At a turning joint of a robot arm, a thin plastic ring rubs on the housing's mouth and closes the seam. Something behind it has to press it there lightly and evenly, and take up tolerances.

Requirements:
- Sits round a 110 mm neck; a rubber band encloses it at 116.4 mm diameter.
- Space behind the plastic ring: 0.7 mm nominal along the axis.
- Turns with the neck and the plastic ring, so it sees no sliding.
- Low force, since any friction loads the joint.
- Must itself stop dust and splashes (IP54).
- Indoors; 50 a year.

The space is only 0.7 mm deep and about 3 mm wide, too small for a metal spring that would press evenly all round. A flat ring of closed-cell EPDM foam does both jobs: it is the spring and it seals.

It is 1 mm thick when free, so it is squeezed by 30%. If the gap grows by 0.2 mm it still presses, and if the gap shrinks the foam yields without braking the joint much. Solid rubber of the same thickness would push far harder for the same error.

The ring measures 110.3 mm inside and 116.1 mm outside. That is 0.3 mm clear on each diameter, enough to drop it over the neck without folding it and to keep it free of the band. It is laser-cut from sheet, which suits a flat ring at 50 a year.

The model, in CadQuery:

```python
"""Elbow cushion."""

import cadquery as cq

BAND_SUNK = 0.8
CUSHION_T = 1

r = 59
gear = 110


def washer(inside, outside, t):
    return cq.Workplane("XY").circle(outside / 2).circle(inside / 2).extrude(t)


t = CUSHION_T

result = washer(gear + 0.3, 2 * (r - BAND_SUNK) - 0.3, t)
```
